Behind the battery of a reception robot we need a piece that does two jobs: it keeps the battery from sliding out backward, and it holds the insulating block with the charging contacts. A technician takes it off to change the battery.

Datum: the battery's rear face is y = 0, with y pointing backward; the top of the steel floor plate is z = 0; x = 0 is the middle.

- The battery weighs 7 kg. A foam pad on its rear face, 80 wide and centred at z = 20, is pressed to 7 mm.
- The contact block's flat front face lies at y = 77. Its two M4 screws come through at x = ±30, z = 22.
- The floor plate has two M5 threads at x = ±22, y = 24.
- The battery's plugs come out from z = 50 upward, so stay below 45.

When the robot backs into its dock, the contacts are pushed forward with up to 130 N at z = 58. Yearly need: 200.

Two upright faces, 70 mm apart, have to stand on one floor plate. A channel folded from 3 mm steel gives both in one piece: the front leg backs the foam pad and the rear leg carries the contact block. It is 90 mm wide, which takes in the pad and the screws at ±30. The legs are 34 high, below the battery's plugs.

The dock's push sets the thickness. 130 N at 58 mm makes 7.5 N m, which the base carries to its screws. Across the two 6 mm holes the section is 78 x 3²/6 = 117 mm³, so the stress is 64 N/mm², far below yield.

The block's M4 threads are tapped straight into the rear leg, so nobody has to hold nuts inside the channel. With the block's two screws and the two M5 out, the gate lifts away and the battery's path is clear. It is laser cut, bent and powder coated, and needs no tool of its own.

The part in build123d (millimetres):

```python
"""Battery gate. Shuts the battery in, and takes the dock's push. With the rear cover and the gate off, the battery slides out backward.

Here x points backward from the front leg's outer face, which lies at the brief's y = 7; y runs across from the middle, and z = 0 is the top of the floor plate."""

import math
from build123d import *

CHASSIS_Z = 86
CHASSIS_T = 6
FLOOR_Z = CHASSIS_Z + CHASSIS_T
BATTERY = (180, 230, 102)
BATTERY_Y = 48
BATTERY_PAD = 7
BATTERY_BACK = BATTERY_Y + BATTERY[1] / 2
GATE_T = 3
GATE_W = 90
GATE_H = 34
GATE_HOLES = [(17, -22), (17, 22)]
DOCK_BACK = 240
DOCK_SCREW_AT = (30, FLOOR_Z + 22)
GATE_L = DOCK_BACK - BATTERY_BACK - BATTERY_PAD
GATE_SECTION = [(GATE_T / 2, GATE_H), (GATE_T / 2, GATE_T / 2), (GATE_L - GATE_T / 2, GATE_T / 2), (GATE_L - GATE_T / 2, GATE_H)]
ADD = Mode.ADD
CUT = Mode.SUBTRACT
FAR = 700


def both(*points):
    return [(side * x, *rest) for x, *rest in points for side in (1, -1)]


def path(corners, closed=False):
    """Lines and tangent arcs through corners (a, b, radius)."""
    points, runs = [Vector(c[0], c[1]) for c in corners], []
    for k, (p, corner) in enumerate(zip(points, corners)):
        if len(corner) < 3 or not corner[2]:
            runs.append([p])
            continue
        a, b = (points[k - 1] - p).normalized(), (points[(k + 1) % len(points)] - p).normalized()
        half, r = math.acos(a.dot(b)) / 2, corner[2]
        runs.append([p + a * (r / math.tan(half)), p + (a + b).normalized() * (r / math.sin(half) - r), p + b * (r / math.tan(half))])
    edges = []
    for k, run in enumerate(runs):
        if len(run) == 3:
            edges.append(Edge.make_three_point_arc(*run))
        after = runs[(k + 1) % len(runs)][0]
        if (closed or k < len(runs) - 1) and (after - run[-1]).length > 1e-6:
            edges.append(Edge.make_line(run[-1], after))
    return Wire(edges)


def outline(corners, inset=0):
    """The sketch inside corners (a, b, radius), drawn in by inset."""
    points, moved = [Vector(c[0], c[1]) for c in corners], []
    hand = math.copysign(1, sum(a.cross(b).Z for a, b in zip(points, points[1:] + points[:1])))
    for k, (p, corner) in enumerate(zip(points, corners)):
        a, b = (p - points[k - 1]).normalized(), (points[(k + 1) % len(points)] - p).normalized()
        q = p + Vector(-a.Y - b.Y, a.X + b.X) * (hand * inset / (1 + a.dot(b)))
        r = corner[2] if len(corner) > 2 else 0
        moved.append((q.X, q.Y, r and max(r - inset * hand * math.copysign(1, a.cross(b).Z), 0)))
    return Face(path(moved, closed=True))


def circle(d, at=(0, 0)):
    return Face(Wire.make_circle(d / 2, Plane((*at, 0))))


def prism(sketch, axis, a, b):
    """A sketch drawn out from a to b: along x it lies in (y, z), along y in (x, z), along z in (x, y)."""
    plane, way = {"x": (Plane.YZ, Vector(1, 0, 0)), "y": (Plane.XZ, Vector(0, 1, 0)), "z": (Plane.XY, Vector(0, 0, 1))}[axis]
    return Solid.extrude(Pos(way * a) * (plane * sketch), way * (b - a))


def pad(corners, axis, a, b, mode=ADD, inset=0):
    """Feature: an extruded outline."""
    add(prism(outline(corners, inset), axis, a, b), mode=mode)


def bosses(d, axis, a, b, at=((0, 0),), mode=ADD):
    """Feature: a pattern of round bosses."""
    add([prism(circle(d, p), axis, a, b) for p in at], mode=mode)


def holes(d, axis, a, b, at=((0, 0),)):
    """Feature: a pattern of holes."""
    bosses(d, axis, a, b, at, CUT)


def folded_strip(section, t, y0, y1):
    """Feature: sheet of thickness t along a middle line, bent with an inside radius of t."""
    points, sides = [Vector(*p) for p in section], {1: [], -1: []}
    ways = [(b - a).normalized() for a, b in zip(points, points[1:])]
    for p, a, b in zip(points, ways[:1] + ways, ways + ways[-1:]):
        turn = a.cross(b).Z
        for side, corners in sides.items():
            q = p + Vector(-a.Y - b.Y, a.X + b.X) * (side * t / 2 / (1 + a.dot(b)))
            corners.append((q.X, q.Y, 0 if abs(turn) < 1e-9 else t if turn * side > 0 else 2 * t))
    pad(sides[1] + sides[-1][::-1], "y", y0, y1)


DOCK_SCREWS = both(DOCK_SCREW_AT)
GATE_TAPS = [(x, z - FLOOR_Z) for x, z in DOCK_SCREWS]

with BuildPart() as part:
    folded_strip(GATE_SECTION, GATE_T, -GATE_W / 2, GATE_W / 2)
    holes(6, "z", 0, GATE_T, GATE_HOLES)
    holes(4, "x", GATE_L / 2, FAR, GATE_TAPS)

result = part.part
```
